Coolant leaves a cylinder head through a 24 mm bore in a round machined boss, 37 mm across. A stainless steel pipe of 22 mm outside diameter carries it away, square to the boss, and this part fastens the pipe there. Two M6 threads stand 23 mm above and below the centre of the bore. The coolant reaches about 110 °C at 1.5 bar, and liquid sealant goes between the faces. Each engine has one such joint; 60,000 engines are built a year.

The pipe is stainless, so I make the flange of the same 304 steel and weld the two together. It is a flat 4 mm stamping. The 22.1 mm hole fits closely round the pipe and centres it. With 0.1 mm of play over 4 mm the pipe can still lean by 1.4°, so a jig holds the two square for welding.

A 38 mm disc covers the boss. Outside the 24 mm water bore that leaves a sealing band 6.6 mm wide. Two ears reach out to the screws; one is round and the other a square set on its corner.

The webs suit a press tool, which wants at least 1.5 times the thickness, or 6 mm: there are 8.6 mm between pipe hole and screw holes, and 6.2 mm outside the hole in the round ear. Pressure pushes with only 0.15 × 452 mm² = 68 N, so two M6 screws are ample.

CAD program (CadQuery, mm):

```python
"""Pipe flange."""

import cadquery as cq

BOW_D = 22
OUTLET_SCREWS = [(0, -23), (0, 23)]
BOW_FLANGE_T = 4


def pipe_flange():
    body = cq.Workplane("XY").circle(19).extrude(BOW_FLANGE_T)
    slot = (
        cq.Workplane("XY")
        .center(0, 10)
        .slot2D(2 * (OUTLET_SCREWS[1][1] - 10) + 19, 19, 90)
        .extrude(BOW_FLANGE_T)
    )
    corner = (
        cq.Workplane("XY")
        .rect(19, 19)
        .extrude(BOW_FLANGE_T)
        .edges("|Z")
        .fillet(2)
        .rotate((0, 0, 0), (0, 0, 1), 45)
        .translate((*OUTLET_SCREWS[0], 0))
    )
    return (
        body.union(slot)
        .union(corner)
        .faces(">Z")
        .workplane(origin=(0, 0, 0))
        .hole(BOW_D + 0.1)
        .pushPoints(OUTLET_SCREWS)
        .hole(2 * 3.3)
    )


result = pipe_flange()
```
